A keyed door keeps hands from the live parts of a compressor, in an opening 550 mm wide and 1,220 high whose frame lies 28 mm behind the outer face. From the opening's lower left corner, seen from outside, it turns by up to 123° on M8 hinge pins 535.5 mm across and 9 mm in, and holds a controller in a cut-out of 152 x 106 mm at (271, 951), a twist-release 22 mm emergency stop at (421, 842), pressed with about 30 N, and 19 mm cam latches with 16 mm flats at (58, 210) and (58, 1,010), while an inductive switch senses it at (51, 280). Seals 21 mm wide and 5.5 thick run round its back, the level ones on separate angles, and 300 doors a year go to dusty workshops.

Steel suits this door, as it also trips the inductive switch. I laser-cut it from 1.2 mm DC01, fold it and powder-coat it; 300 a year don't pay for a press tool.

At 544 x 1,214 mm it has a 3 mm gap all round. It is 24 mm deep, so the frame presses the 5.5 mm seals to 4. The upright sides have returns 25 mm wide for the seals. The top and bottom walls stay plain: returns there would have to stop 68 mm short of the corners to clear the punch.

The bends have an inside radius of 2 mm. A sharp front corner would swing at 14.6 mm from the hinge axis and touch the frame, which is 14.5 mm away; the rounded one reaches 13.3 mm.

The swing of 123° is missed as drawn: at about 120.6° the door's face meets the frame's front edge, which is rounded to 3 mm, and at 123° it would cut 0.6 mm into it. That edge must be rounded to 6 mm, and the corners of the plates inside the posts to suit; the face then clears it by 0.5 mm.

The 9 mm hinge holes are drilled after folding, so that bending errors don't shift the axis. The latch holes have flats and the stop's hole has a notch, which keep the bodies from turning with key or button.

The model, in CadQuery:

```python
"""Control door. The origin is the middle of its outer face; seen from outside, x points left, y up and z inward.
The opening's lower left corner lies at x = 275, y = -610."""

import cadquery as cq

LENGTH = 1400
HEIGHT = 1360
DECK = 95
ROOF_H = 45
EAVES = HEIGHT - ROOF_H
POST = 100
POST_H = EAVES - DECK
PANEL_T, PANEL_BEND, PANEL_DEPTH, PANEL_LIP, GAP = 1.2, 2, 24, 25, 3
OPENING = (LENGTH - 3 * POST) / 2
DOOR_W = OPENING - 2 * GAP
DOOR_H = POST_H - 2 * GAP
PIVOT_IN = 11.5
PIVOT_DEEP = 9
PIVOT_X = PIVOT_IN - DOOR_W / 2
LATCH_IN = 55
DOOR_LATCH_Y = 400
LATCH_D = 19
LATCH_FLATS = 16
DOOR_LATCHES = [(DOOR_W / 2 - LATCH_IN, side * DOOR_LATCH_Y) for side in (-1, 1)]
CONTROLLER_AT = (4, 341)
CONTROLLER_CUT = (152, 106)
STOP_AT = (-146, 232)
STOP_HOLE = 22.3
CLEAR = {4: 4.5, 5: 5.5, 6: 6.6, 8: 9, 10: 11, 12: 13.5, 16: 18.5}


def pad(size, radius, height, at=(0, 0)):
    """A rectangle with round corners, extruded."""
    return (
        cq.Workplane("XY")
        .center(*at)
        .rect(*size)
        .extrude(height)
        .edges("|Z")
        .fillet(radius)
    )


def tray_wall(length, depth, t, radius, lip):
    """One wall of a tray, outside at x = 0. Its lip turns inward."""
    bend = radius + t
    section = (
        cq.Workplane("XZ")
        .moveTo(-bend - t, 0)
        .lineTo(-bend, 0)
        .tangentArcPoint((0, bend), relative=False)
    )
    if lip:
        section = (
            section.lineTo(0, depth - bend)
            .tangentArcPoint((-bend, depth), relative=False)
            .lineTo(-lip, depth)
            .lineTo(-lip, depth - t)
            .lineTo(-bend, depth - t)
            .tangentArcPoint((-t, depth - bend), relative=False)
        )
    else:
        section = section.lineTo(0, depth).lineTo(-t, depth)
    wall = (
        section.lineTo(-t, bend)
        .tangentArcPoint((-bend, t), relative=False)
        .lineTo(-bend - t, t)
        .close()
        .extrude(length / 2 - bend - 0.3, both=True)
    )
    z0, z1 = bend + 0.5, depth - (bend + 0.5 if lip else 0)
    flat = cq.Workplane("XY", origin=(-t / 2, 0, z0)).box(
        t, length - 2 * (t + 0.15), z1 - z0, centered=(True, True, False)
    )
    return wall.union(flat)


def tray(w, h, depth, t, lip, radius):
    """A sheet w x h with its outer face on z = 0 and four walls folded up; the ends have no lip."""
    body = cq.Workplane("XY").box(
        w - 2 * (radius + t), h - 2 * (radius + t), t, centered=(True, True, False)
    )
    side = tray_wall(h, depth, t, radius, lip).translate((w / 2, 0, 0))
    end = tray_wall(w, depth, t, radius, 0).translate((h / 2, 0, 0))
    for wall, angle in ((side, 0), (side, 180), (end, 90), (end, 270)):
        body = body.union(wall.rotate((0, 0, 0), (0, 0, 1), angle))
    return body


door = tray(DOOR_W, DOOR_H, PANEL_DEPTH, PANEL_T, PANEL_LIP, PANEL_BEND)

# latch holes, round with two flats
latch_holes = (
    cq.Workplane("XY")
    .pushPoints(DOOR_LATCHES)
    .circle(LATCH_D / 2 + 0.15)
    .extrude(PANEL_T)
    .intersect(
        cq.Workplane("XY")
        .pushPoints(DOOR_LATCHES)
        .rect(LATCH_FLATS + 0.3, LATCH_D + 1)
        .extrude(PANEL_T)
    )
)
door = door.cut(latch_holes)

# hinge pin holes, through both end walls
pivot_holes = (
    cq.Workplane("XZ")
    .center(PIVOT_X, PIVOT_DEEP)
    .circle(CLEAR[8] / 2)
    .extrude(DOOR_H / 2 + 1, both=True)
)
door = door.cut(pivot_holes)

door = door.cut(pad(CONTROLLER_CUT, 1, PANEL_T, CONTROLLER_AT))
door = door.cut(cq.Workplane("XY").center(*STOP_AT).circle(STOP_HOLE / 2).extrude(PANEL_T))
door = door.cut(pad((3.2, 6), 0.5, PANEL_T, (STOP_AT[0], STOP_AT[1] + 10)))  # the notch of a 22 mm device

result = door
```
